This block makes the vacuum for one channel of a gripper. Datum: gripper centre on the mounting face, X outward, Z up, mm; places as X/Y.

- Plate below: seven 4 mm suction holes within 14.4 round 77.5/0; exhaust 12 at 38/0; blow-off 88.5/-18; sensing 101/13; M3 threads 44 and 110/±13; 3 mm dowels, 4.8 high, 35 and 102/-13.
- Supply, 7 bar: O-ringed tube, 10 mm socket, axis Y -24, Z 7.5, entering at X 66.
- Ejector cartridge: 64.2 long plus 10 tail, rings for 13 and 14.5 bores; withdrawn along +X past an M18 x 1 cap with a 16 mm sealed nose.
- Rubber flap over the suction holes: disc 16.8 x 1, neck 8 wide, tab 12 x 4 at Y 11.7; lifts 20°.
- Two valves facing -Y: 28 wide, inlet 7.5 below outlet, M3 at ±11.
- Sensor barb, M3, facing +Y.
- Headroom 23.
- 500 yearly.

The sealing bores decide the process: they need reaming whatever the blank, so I mill the block from 6061 plate and drill it from all six sides.

It is 21 mm high, inside the 23 mm headroom. The cartridge's bore steps from 16 to 14.5 to 13 mm, so its rings don't rub over a port on the way in. Each step has a 20° lead. Over the 16 mm bore 2.5 mm of wall remains, and 7 bar stresses it to 0.7 x 8 / 2.5 = 2.2 MPa.

One gallery at Z 7.5 feeds both valves; their outlets return at Z 15, above it. The blow-off port comes out on the cup side of the flap.

The flap's chamber is 23 x 20.4 mm. Behind its wall a 0.8 mm step clamps the 1 mm neck, and a 1.4 mm pocket gives the tab room to bulge. Grooves 1.15 mm deep in the mounting face squeeze 1.5 mm O-rings round the exhaust and suction openings.

The part in FreeCAD (millimetres):

```python
"""Ejector block B."""

import math
import FreeCAD as App
import Part
from FreeCAD import Vector

X, Y, Z = Vector(1, 0, 0), Vector(0, 1, 0), Vector(0, 0, 1)
PITCH = {3: 0.5, 5: 0.8, 6: 1.0, 8: 1.25}
CLEAR = {3: 3.4, 5: 5.5, 6: 6.6}
CORD, GROOVE_W, GROOVE_DEPTH = 1.5, 1.9, 1.15  # every O-ring and cord of this size is squeezed by a fifth or more
SNUG = 0.1  # a ring or tab that faces down is stretched or wedged by so much, and stays in its seat
LEAD_IN = 0.4
RING_LEAD, BORE_LEAD_ANGLE, SOCKET_LEAD_ANGLE = 0.5, 20, 30  # cones that an O-ring enters by; it stands 0.3 proud of its bore
REAM_STOCK, REAM_SHORT = 0.5, 0.6  # a sealing bore is drilled so much smaller, and reamed so much less deep
DOWEL_D = 3
DOWEL_SLIP = 0.1
CROSS_RIBS = (78, 110, 157)
BLOCK_H = 21
GALLERY_Y, GALLERY_Z, GALLERY_D = -24, 7.5, 6.8
TUBE_D = 10
SOCKET_L = 7.5
MOUNT_SEAT_D, MOUNT_SEAT_Z, BLOCK_DOWEL_DEPTH = 6, 12.5, 5.2
BLOCK_FROM, BLOCK_TO, BARREL_W, BLOCK_R = 27, 136, 23, 5
HEAD_FROM, HEAD_TO, VALVE_Y = 66, 131.5, -31
BORE_Z, BORE_D, NOZZLE_SEAT_D, DIFFUSER_SEAT_D, BORE_END, OUTLET_D, OUTLET_END = BLOCK_H / 2, 16, 14.5, 13, 56, 11.5, 39
BORE_STEPS = [(BORE_D, 111.2), (NOZZLE_SEAT_D, 64), (DIFFUSER_SEAT_D, BORE_END)]  # so that no O-ring rubs over a port on its way in
EXHAUST_X, EXHAUST_D, EXHAUST_RING = 38, 12, 16
FLAP_X = 77.5
FLAP_D = 16.8
CHECK_RING = 30
CHECK_BULGE_D = 36
FLAP_ROOM_L, FLAP_ROOM_W, FLAP_ROOM_R, FLAP_ROOM_H = 23, 20.4, 8, 17  # 185 mm2 free round the flap, and 150 under its edge when it lifts
HINGE_Y = 9
TAB_Y = 11.7
TAB_L = 12
TAB_W = 4
TAB_NECK = 8
TAB_DEPTH = 0.8
TAB_ROOM = 1.4  # the block clamps the flap's neck; the tab behind it has room to bulge
LUG_Y, LUG_D = 13, 8.6
BLOCK_SCREWS, BLOCK_DOWELS = [(x, y) for x in (44, CROSS_RIBS[1]) for y in (-LUG_Y, LUG_Y)], [(35, -LUG_Y), (102, -LUG_Y)]
SUPPLY_X, RELEASE_X, RELEASE_Y, VALVE_Z, VALVE_SCREW_X = 117, 88.5, -18, 15, 11
SUPPLY_D, RELEASE_D, BLEED_D, SMALL_RING = 4, 2, 3, 3.5
SENSE_X, SENSE_Y, SENSE_LUG_W, SENSE_FACE, SENSE_Z = 101, LUG_Y, 11, 19.5, 11.5
BLEED_PORTS = [(RELEASE_X, RELEASE_Y), (SENSE_X, SENSE_Y)]
CAP_THREAD = 18
CAP_PITCH = 1
CAP_TAP_DEPTH = 8
CAP_CORE_DEPTH = 9.7
PLUG_TAP_DEPTH = 10
EXHAUST_DEPTH, BLEED_DEPTH, VALVE_SCREW_DEPTH, BARB_DEPTH = 17, 17, 7, 4.3
VALVE_PORTS = [(SUPPLY_X, SUPPLY_D, SUPPLY_D, -SUPPLY_D), (RELEASE_X, RELEASE_D, BLEED_D, RELEASE_Y)]  # x, inlet, outlet, and where the outlet ends


def core(d):
    return d - PITCH[d]


def drilled(d, depth):
    """How deep the core hole of a blind thread goes."""
    return depth + 1.6 * PITCH[d]


def counterbored_hole(radius, bore_radius, bore_depth, depth, at, into):
    return [Part.makeCylinder(bore_radius, bore_depth, at, into), Part.makeCylinder(radius, depth, at, into)]


def tapped_hole(d, depth, at, into):
    return counterbored_hole(core(d) / 2, d / 2, depth, drilled(d, depth), at, into)


def reamed_hole(d, depth, at, into):
    return counterbored_hole((d - REAM_STOCK) / 2, d / 2, depth, depth + REAM_SHORT, at, into)


def lead_in(d, at, into, size=LEAD_IN):
    """The chamfer at the mouth of a hole."""
    return Part.makeCone(d / 2 + size, d / 2, size, at, into)


def ring_lead(d, angle, at, into, size=RING_LEAD):
    """The cone by which an O-ring enters a bore."""
    return Part.makeCone(d / 2 + size, d / 2, size / math.tan(math.radians(angle)), at, into)


def ring_groove(ring_id, at):
    inner = ring_id / 2 + SNUG
    return Part.makeCylinder(inner + GROOVE_W, GROOVE_DEPTH, at).cut(Part.makeCylinder(inner, GROOVE_DEPTH, at))


def ring_seat(ring_id):
    """The counterbore that holds a small O-ring round a port."""
    return ring_id + 2 * CORD - SNUG


def strip(x0, x1, y0, y1, radius, height):
    """A plate with rounded corners."""
    r = radius
    k = r * (1 - math.sqrt(0.5))
    edges = [
        Part.LineSegment(Vector(x0 + r, y0, 0), Vector(x1 - r, y0, 0)),
        Part.Arc(Vector(x1 - r, y0, 0), Vector(x1 - k, y0 + k, 0), Vector(x1, y0 + r, 0)),
        Part.LineSegment(Vector(x1, y0 + r, 0), Vector(x1, y1 - r, 0)),
        Part.Arc(Vector(x1, y1 - r, 0), Vector(x1 - k, y1 - k, 0), Vector(x1 - r, y1, 0)),
        Part.LineSegment(Vector(x1 - r, y1, 0), Vector(x0 + r, y1, 0)),
        Part.Arc(Vector(x0 + r, y1, 0), Vector(x0 + k, y1 - k, 0), Vector(x0, y1 - r, 0)),
        Part.LineSegment(Vector(x0, y1 - r, 0), Vector(x0, y0 + r, 0)),
        Part.Arc(Vector(x0, y0 + r, 0), Vector(x0 + k, y0 + k, 0), Vector(x0 + r, y0, 0)),
    ]
    return Part.Face(Part.Wire([e.toShape() for e in edges])).extrude(Z * height)


def slot(a, b, width, height):
    """A plate with round ends, centred on a and b."""
    along = (b - a).normalize() * (width / 2)
    across = Vector(-along.y, along.x, 0)
    edges = [
        Part.LineSegment(a - across, b - across),
        Part.Arc(b - across, b + along, b + across),
        Part.LineSegment(b + across, a + across),
        Part.Arc(a + across, a - along, a - across),
    ]
    return Part.Face(Part.Wire([e.toShape() for e in edges])).extrude(Z * height)


def tube_socket(depth, at, into):
    return reamed_hole(TUBE_D, depth, at, into) + [ring_lead(TUBE_D, SOCKET_LEAD_ANGLE, at, into)]


def block_outline():
    barrel = strip(BLOCK_FROM, BLOCK_TO, -BARREL_W / 2, BARREL_W / 2, 1, BLOCK_H)
    parts = [
        strip(HEAD_FROM, HEAD_TO, VALVE_Y, 0, 1, BLOCK_H),
        Part.makeCylinder(CHECK_BULGE_D / 2, BLOCK_H, Vector(FLAP_X, 0, 0)),
    ]
    for x, y in BLOCK_SCREWS + BLOCK_DOWELS:
        parts.append(slot(Vector(x, 0, 0), Vector(x, y, 0), LUG_D, BLOCK_H))
    parts.append(strip(SENSE_X - SENSE_LUG_W / 2, SENSE_X + SENSE_LUG_W / 2, 0, SENSE_FACE, 2, BLOCK_H))
    for part in parts:
        barrel = barrel.fuse(part).removeSplitter()
    bottom = [f for f in barrel.Faces if abs(f.CenterOfMass.z) < 1e-6][0]
    # growing and shrinking rounds the inner corners
    grown = Part.Face(bottom.OuterWire).makeOffset2D(BLOCK_R).Faces[0]
    return Part.Face(grown.OuterWire).makeOffset2D(-BLOCK_R).Faces[0]


def flap_tab(height, margin=0):
    reach = (TAB_L - TAB_W) / 2
    return slot(Vector(FLAP_X - reach, TAB_Y, 0), Vector(FLAP_X + reach, TAB_Y, 0), TAB_W + 2 * margin, height)


def flap_outline(height, margin=0):
    neck = TAB_NECK + 2 * margin
    return [
        Part.makeCylinder(FLAP_D / 2 + margin, height, Vector(FLAP_X, 0, 0)),
        Part.makeBox(neck, TAB_Y, height, Vector(FLAP_X - neck / 2, 0, 0)),
        flap_tab(height, margin),
    ]


def flap_room():
    """The suction chamber round the cartridge. The flap hinges at its wall and rises under the cartridge."""
    return strip(FLAP_X - FLAP_ROOM_L / 2, FLAP_X + FLAP_ROOM_L / 2, HINGE_Y - FLAP_ROOM_W, HINGE_Y, FLAP_ROOM_R, FLAP_ROOM_H)


def bore_leads():
    """Diameter, place along x and radial size of the lead-in to each seat of the cartridge's bore."""
    mouths = [BLOCK_TO - CAP_CORE_DEPTH] + [end for d, end in BORE_STEPS]
    return [(d, x, LEAD_IN if d == BORE_D else RING_LEAD) for (d, end), x in zip(BORE_STEPS, mouths)]


def make_ejector_block_b():
    block = block_outline().extrude(Z * BLOCK_H)

    mouth = Vector(BLOCK_TO, 0, BORE_Z)  # the cartridge's bore, M18 x 1 at its mouth
    cuts = counterbored_hole((CAP_THREAD - CAP_PITCH) / 2, CAP_THREAD / 2, CAP_TAP_DEPTH, CAP_CORE_DEPTH, mouth, -X)
    for d, end in BORE_STEPS:
        cuts += reamed_hole(d, BLOCK_TO - end - REAM_SHORT, mouth, -X)
    cuts.append(Part.makeCylinder(OUTLET_D / 2, BLOCK_TO - OUTLET_END, mouth, -X))
    for d, x, size in bore_leads():
        cuts.append(ring_lead(d, BORE_LEAD_ANGLE, Vector(x, 0, BORE_Z), -X, size))

    cuts += tube_socket(SOCKET_L, Vector(HEAD_FROM, GALLERY_Y, GALLERY_Z), X)  # supply gallery
    cuts += counterbored_hole(GALLERY_D / 2, 4, PLUG_TAP_DEPTH, HEAD_TO - HEAD_FROM - 1, Vector(HEAD_TO, GALLERY_Y, GALLERY_Z), -X)

    for x, inlet, outlet, to in VALVE_PORTS:
        cuts.append(Part.makeCylinder(inlet / 2, GALLERY_Y - VALVE_Y - 1, Vector(x, VALVE_Y, GALLERY_Z), Y))
        cuts.append(Part.makeCylinder(outlet / 2, to - VALVE_Y, Vector(x, VALVE_Y, VALVE_Z), Y))
        for side in (-1, 1):
            cuts += tapped_hole(3, VALVE_SCREW_DEPTH, Vector(x + side * VALVE_SCREW_X, VALVE_Y, VALVE_Z), Y)

    for x, y in BLEED_PORTS:  # blow-off and sensing ports, on the cup side of the flap
        cuts += counterbored_hole(BLEED_D / 2, ring_seat(SMALL_RING) / 2, GROOVE_DEPTH, BLEED_DEPTH, Vector(x, y, 0), Z)
    cuts += counterbored_hole(core(3) / 2, 3 / 2, BARB_DEPTH, SENSE_FACE - SENSE_Y, Vector(SENSE_X, SENSE_FACE, SENSE_Z), -Y)

    cuts.append(Part.makeCylinder(EXHAUST_D / 2, EXHAUST_DEPTH, Vector(EXHAUST_X, 0, 0)))
    cuts.append(flap_room())
    cuts += flap_outline(TAB_DEPTH, -SNUG)
    cuts.append(flap_tab(TAB_ROOM, -SNUG))
    for x, ring in ((EXHAUST_X, EXHAUST_RING), (FLAP_X, CHECK_RING)):
        cuts.append(ring_groove(ring, Vector(x, 0, 0)))

    for x, y in BLOCK_SCREWS:
        cuts += counterbored_hole(CLEAR[3] / 2, MOUNT_SEAT_D / 2, BLOCK_H - MOUNT_SEAT_Z, BLOCK_H, Vector(x, y, BLOCK_H), -Z)
    for x, y in BLOCK_DOWELS:
        cuts.append(Part.makeCylinder((DOWEL_D + DOWEL_SLIP) / 2, BLOCK_DOWEL_DEPTH, Vector(x, y, 0)))
        cuts.append(lead_in(DOWEL_D + DOWEL_SLIP, Vector(x, y, 0), Z))

    for tool in cuts:
        block = block.cut(tool)
    return block.removeSplitter()


result = make_ejector_block_b()
Part.show(result)
```
